In a 51.2 V battery the negative current passes a measuring shunt. On either side of it we need a conductor that leads from a cable terminal to the shunt. Please make both the same.

The conductor lies flat on two insulating posts with M10 threads, 50 mm apart. At the first post an M10 bolt clamps a cable lug 28 mm wide, or the 30 mm end of a braided link; at the second it clamps the shunt, 25 mm wide. Midway between the posts an M4 screw must hold the ring of a sense wire, with no nut behind, since the back cannot be reached.

It carries 250 A continuously, inside a closed plastic guard without a fan, in a room of up to 40 °C. The nearest conductor of another polarity runs parallel, 55 mm away centre to centre, and is 30 mm wide. We need 20,000 a year.

Heat decides the section, because the guard has no forced air. I use tinned ETP copper, 30 x 5 mm. At 250 A that is 250 / 150 = 1.7 A/mm2, and 1.9 A/mm2 beside the M4 hole. Over 50 mm the resistance is about 6 microohms, so the bar loses only 250² x 0.000006 = 0.4 W. Tin keeps the bolted faces from oxidising.

The 30 mm width covers the lug and the braid's end fully, and still leaves 25 mm to the next conductor. It is also the width of the stock, so the bar is simply pierced and cropped from flat bar, with no edge to trim.

It is 80 mm long: 50 mm between two 11 mm holes, and 15 mm beyond each. The M4 hole in the middle is tapped right through. In 5 mm of copper that gives seven turns, so the sense wire needs no nut. The bar is symmetrical and can be fitted either way round.

The model, in FreeCAD:

```python
"""Shunt bar."""

import FreeCAD as App
import Part
from FreeCAD import Vector

BAR_W, BAR_T, BAR_HOLE, BAR_TAP, BAR_PITCH = 30, 5, 11, 4, 50  # bar end 30: hole 11, 15 from the end


def holes(points, d):
    return [Part.makeCylinder(d / 2, BAR_T, Vector(x, y, 0)) for x, y in points]


half = BAR_W / 2
bar = Part.makeBox(BAR_PITCH + 2 * half, BAR_W, BAR_T, Vector(-half, -half, 0))
bar = bar.cut(holes([(0, 0), (BAR_PITCH, 0)], BAR_HOLE))
bar = bar.cut(holes([(BAR_PITCH / 2, 0)], BAR_TAP))

result = bar
Part.show(result)
```
